Three level handle arms, 120 degrees apart, meet the top of a press screw in this hub. The screw ends in a plain 13.4 mm stem, whose top 20 mm may be used and which is cross-drilled for a 5 x 35 mm spring pin 8 mm below its end; each arm is a 10 mm rod with an M10 x 1 thread on its last 11 mm, its tip standing 8 mm from the screw's axis. A hand pushes one arm sideways 156 mm from the axis with 50 N, at worst 75 N, often with wet hands, and 10,000 hubs are needed a year.

Nearly all the work here is turning, drilling and tapping, so I use free-cutting steel 11SMnPb30, zinc plated against wet hands.

The diameter follows from the arms: tips at 8 mm radius and 11 mm of thread put the outside at 19 mm radius, 38 mm across, so no thread shows. Each hole is tapped 2 mm and drilled 4.5 mm past the arm's tip. The three drill points stop just short of meeting.

The stem enters a 13.5 mm blind bore, 20 mm deep, and stands on its floor. The arms' axes lie 29 mm above the underside, which leaves 4 mm of steel between that bore and the threads. The pin hole is 12 mm up. At 75 N the torque is 11.7 Nm, or 870 N on the pin at each side of the stem, light work for a 5 mm spring pin.

The hub is 44 mm high, with a short cone underneath.

The model, in CadQuery:

```python
"""Hub."""

from math import radians, tan
import cadquery as cq

HUB_BORE, HUB_DEPTH = 13.5, 20  # the stem stands on the bore's floor
PIN_D = 5
PIN_Z = 12
HUB_D, HUB_H = 38, 39
CONE_D, CONE_H = 28, 5  # under the hub
ARMS, ARM_D, ARM_DROP = 3, 10, 15
ARM_THREAD, ARM_PITCH = 11, 1  # M10 x 1 in the hub, run in tight like a stud
TAP_PAST, DRILL_PAST = 2, 4.5  # tap and drill go so far past a tip
EDGE = 0.5  # broken edges
CHAMFER = 1
HUB_L = CONE_H + HUB_H
ARM_CORE = ARM_D - ARM_PITCH
ARM_Z = HUB_L - ARM_DROP
DRILL_POINT = tan(radians(90 - 118 / 2))


def tapped_hole():
    """A blind M10 x 1 hole along +Z, for an arm's end."""
    tapped, drilled, core = ARM_THREAD + TAP_PAST, ARM_THREAD + DRILL_PAST, ARM_CORE / 2
    return (
        cq.Workplane("XZ")
        .polyline([(0, 0), (ARM_D / 2 + EDGE, 0), (ARM_D / 2, EDGE), (ARM_D / 2, tapped), (core, tapped),
                   (core, drilled), (0, drilled + core * DRILL_POINT)])
        .close()
        .revolve(360, (0, 0), (0, 1))
    )


bore, r = HUB_BORE / 2, HUB_D / 2
hole = tapped_hole().rotate((0, 0, 0), (0, 1, 0), -90).translate((r, 0, ARM_Z))
hub = (
    cq.Workplane("XZ")
    .polyline([(0, HUB_DEPTH), (bore, HUB_DEPTH), (bore, 0), (CONE_D / 2 - CONE_H, 0), (CONE_D / 2, CONE_H),
               (r - CHAMFER, CONE_H), (r, CONE_H + CHAMFER), (r, HUB_L - CHAMFER), (r - CHAMFER, HUB_L),
               (0, HUB_L)])
    .close()
    .revolve(360, (0, 0), (0, 1))
)
for i in range(ARMS):
    hub = hub.cut(hole.rotate((0, 0, 0), (0, 0, 1), i * 360 / ARMS))
pin_hole = cq.Workplane("YZ", origin=(0, 0, PIN_Z)).circle(PIN_D / 2).extrude(HUB_D, both=True)

result = hub.cut(pin_hole)
```
